- Shuts the top of the tall cover over a robot's quill, and steadies what ends there.
- The cover is two-lobed: radius 36 mm at the origin, radius 20 at x = -65, waist radius 12, wall 2 mm. Datum: its top edge, z = 0.
- Guide rod, Ø12, at x = -35: ends at z = -5 and has an M6 thread in its end, which ties the cover together.
- Screw tip at x = -65: a rubber cup, Ø20 x 7 mm, with its open end at z = -10.
- Quill at the origin: its Ø32 locknut and end rise to z = -8.5, plus a few millimetres in an overrun.
- An end cushion, Ø26, sits round the rod below z = -10; the lift can hit it with 1000 N, upward.
- Visible, wiped often. 400 a year.

Three seats must line up with one another and with the cover, so I mill the cap from 6061-T6 bar in two set-ups and paint it with the plug and its seats masked: the rod's socket has only 0.02 mm a side to spare, less than a coat of paint.

A 3 mm plate repeats the cover's outline, with a 2 mm rounded edge for wiping. Under it a 10 mm plug enters the cover with 0.2 mm of play a side.

In the plug's lower face are a Ø12.04 socket for the rod, a Ø20 x 7 mm seat for the rubber cup, and a Ø36 x 7 mm hollow for the quill's end, which leaves 5.5 mm for an overrun. The rod's socket is 5.5 mm deep and the rod enters by 5, so the countersunk M6 pulls the cap onto the cover and not onto the rod.

That screw also takes the cushion's hit: 1000 N on 20 mm² is 50 MPa. The metal above the rod is 7.5 mm thick.

CAD program (OpenSCAD, mm):

```openscad
// Shroud cap.

$fn = 96;
eps = 0.01;

LEAD = 0.5;  // lead-in chamfer of seats, spigots and shaft ends
SLIP = 0.04;
CLAMP_GAP = 0.5;  // between the rod's end and the floor of its socket
SCREW_D = 6;
SCREW_CLEARANCE = 6.6;
SUNK_HEAD = 2.24;  // ISO 10642: head over thread diameter

TIP_CUP_OUTSIDE = 20;
TIP_CUP_WIDTH = 7;
ROD_BUSH_BORE = 12;
CAP_T = 3;
LOBE_R = 36;
TAIL_R = 20;
TAIL_OFFSET = 65;
WAIST_R = 12;
SHROUD_WALL = 2;
FOOT_PLAY = 0.2;
ROD_X = -35;
ROD_SOCKET = 5;
CAP_PLUG = 10;
LOCKNUT_D = 32;

ROD_SEAT = ROD_BUSH_BORE + SLIP;
SHROUD_CAP_EDGE = 2;

// Edge profiles: [inset from the outline, z], from the bottom up
CAP_PROFILE = concat(
    [[0, 0]],
    [for (i = [0:8]) let (a = i * 90 / 8)
        [SHROUD_CAP_EDGE * (1 - cos(a)), CAP_T - SHROUD_CAP_EDGE * (1 - sin(a))]]
);
PLUG_PROFILE = [[LEAD, -CAP_PLUG], [0, -CAP_PLUG + LEAD], [0, eps]];

// A round disc with the given edge profile.
module disc(r, profile) {
    rotate_extrude()
        polygon(concat(
            [[0, profile[0][1]]],
            [for (p = profile) [r - p[0], p[1]]],
            [[0, profile[len(profile) - 1][1]]]
        ));
}

// The hollow that leaves the given edge profile around it.
module waist(r, profile) {
    first = profile[0];
    last = profile[len(profile) - 1];
    rotate_extrude()
        polygon(concat(
            [[0, first[1] - 1], [r + first[0], first[1] - 1]],
            [for (p = profile) [r + p[0], p[1]]],
            [[r + last[0], last[1] + 1], [0, last[1] + 1]]
        ));
}

// Two lobes, about the quill and about the ball screw.
module keyhole(lobe_r, tail_r, waist_r, profile) {
    waist_y = tail_r + waist_r;
    waist_x = -sqrt(pow(lobe_r + waist_r, 2) - pow(waist_y, 2));
    bottom = profile[0][1];
    top = profile[len(profile) - 1][1];

    disc(lobe_r, profile);
    hull()
        for (x = [-TAIL_OFFSET, 0])
            translate([x, 0, 0]) disc(tail_r, profile);

    // webs that round the corners between the lobes
    difference() {
        translate([0, 0, bottom])
            linear_extrude(height = top - bottom)
                polygon([[0, 0], [waist_x, waist_y], [waist_x, -waist_y]]);
        for (side = [-1, 1])
            translate([waist_x, side * waist_y, 0]) waist(waist_r, profile);
    }
}

module shroud_outline(grow, profile) {
    keyhole(LOBE_R + grow, TAIL_R + grow, WAIST_R - grow, profile);
}

// A bore with a lead-in, up from the plug's face.
module seat(x, d, depth) {
    translate([x, 0, -CAP_PLUG]) {
        translate([0, 0, -eps]) cylinder(h = depth + eps, d = d);
        translate([0, 0, -eps])
            cylinder(h = LEAD + eps, r1 = d / 2 + LEAD + eps, r2 = d / 2);
    }
}

// A countersunk screw hole, down from the cap's face.
module sunk_hole(x, depth) {
    head = SUNK_HEAD * SCREW_D / 2;
    shank = SCREW_CLEARANCE / 2;
    translate([x, 0, CAP_T]) {
        translate([0, 0, -depth - 1]) cylinder(h = depth + 1, r = shank);
        translate([0, 0, shank - head])
            cylinder(h = head - shank + eps, r1 = shank, r2 = head + eps);
    }
}

difference() {
    union() {
        shroud_outline(0, CAP_PROFILE);
        shroud_outline(-SHROUD_WALL - FOOT_PLAY, PLUG_PROFILE);
    }
    seat(ROD_X, ROD_SEAT, ROD_SOCKET + CLAMP_GAP);
    seat(-TAIL_OFFSET, TIP_CUP_OUTSIDE, TIP_CUP_WIDTH);  // for the rubber cup of the ball screw's tip bearing
    seat(0, LOCKNUT_D + 4, 7);  // room for the quill's end
    sunk_hole(ROD_X, CAP_T + CAP_PLUG - ROD_SOCKET);
}
```
